A servo must push the lowest of three stacked foam rings out of a round magazine and into a flywheel. Design the finger on its horn; we need one a year. From the servo's axis, the magazine's centre is 66 mm left and 70 mm forward. Its bore is 138 mm and its wall 2 mm. For the finger, the wall is open up to 30 mm above the floor, from 28 degrees left to 59 degrees right of straight back. Rings are 127 mm across, 19 mm thick and 30 g each, and the lowest lies on the floor. It has to move at least 40 mm forward. The horn is 20 mm across, with M3 threads 7 mm to the left and right when parked, and its face is 10.1 mm above the floor. On the magazine's side the servo's case stands 3.5 mm above the floor, out to 15 mm from the axis. Parked, the finger must leave the bore free. The servo gives 0.55 N m continuously.

A plain lever on the horn would start 10.1 mm up and touch only the ring's upper half. So beyond 26 mm from the axis the finger has a skirt 8 mm deeper, well outside the servo's case. It then meets the ring from 2.1 to 16.1 mm above the floor and stays 2.9 mm below the next one.

The tip's centre is 76 mm from the axis. Parked, it points 12 degrees rearward of the horn's screw line and lies wholly outside the magazine's wall. A 55 degree swing moves the ring about 50 mm. The servo's 0.55 N m gives 7 N there, while the whole stack weighs under 1 N.

It is printed in PETG with its flat top on the bed, so the skirt grows upwards without support. The arm is 6 mm thick at the horn and tapers to a round tip 10 mm wide.

The model, in FreeCAD:

```python
"""Pusher. About the servo's axis, with z = 0 on the horn's face, +x to the left and +y rearward.

PUSHER (the axis) and PUSHER_TIP (the parked tip) are measured from the magazine's centre."""

import math
import FreeCAD as App
import Part
from FreeCAD import Vector


def polar(centre, radius, angle):
    return centre + Vector(radius * math.cos(math.radians(angle)), radius * math.sin(math.radians(angle)), 0)


CLEAR = {3: 3.4, 4: 4.5, 5: 5.5, 2.9: 3.4, 3.5: 4}  # clearance holes
HORN_D = 20
HORN_HOLES = [(7, 0), (-7, 0)]
LEVER_T = 6  # of whatever is screwed to a horn
PUSHER = (-66, 70)
PUSHER_TIP = (8, 86)
PUSHER_W = 10
PUSHER_SKIRT = (26, 8)  # from that far out it reaches so much lower, to meet the ring's whole edge


def belt_outline(a, ra, b, rb):
    """The face within a belt around two wheels, each with its centre and radius."""
    along = math.degrees(math.atan2(b.y - a.y, b.x - a.x))
    normal = 90 - math.degrees(math.asin((ra - rb) / a.distanceToPoint(b)))
    a_right, a_left = polar(a, ra, along - normal), polar(a, ra, along + normal)
    b_right, b_left = polar(b, rb, along - normal), polar(b, rb, along + normal)
    edges = [
        Part.LineSegment(a_right, b_right).toShape(),
        Part.Arc(b_right, polar(b, rb, along), b_left).toShape(),
        Part.LineSegment(b_left, a_left).toShape(),
        Part.Arc(a_left, polar(a, ra, along + 180), a_right).toShape(),
    ]
    return Part.Face(Part.Wire(edges))


start, low = PUSHER_SKIRT
axis = Vector(0, 0, -low)
tip = Vector(PUSHER_TIP[0] - PUSHER[0], PUSHER_TIP[1] - PUSHER[1], -low)

finger = belt_outline(axis, HORN_D / 2 + 1, tip, PUSHER_W / 2).extrude(Vector(0, 0, low + LEVER_T))
for x, y in HORN_HOLES:
    finger = finger.cut(Part.makeCylinder(CLEAR[3] / 2, low + LEVER_T, Vector(x, y, -low)))
finger = finger.cut(Part.makeCylinder(start, low, axis))

result = finger
Part.show(result)
```
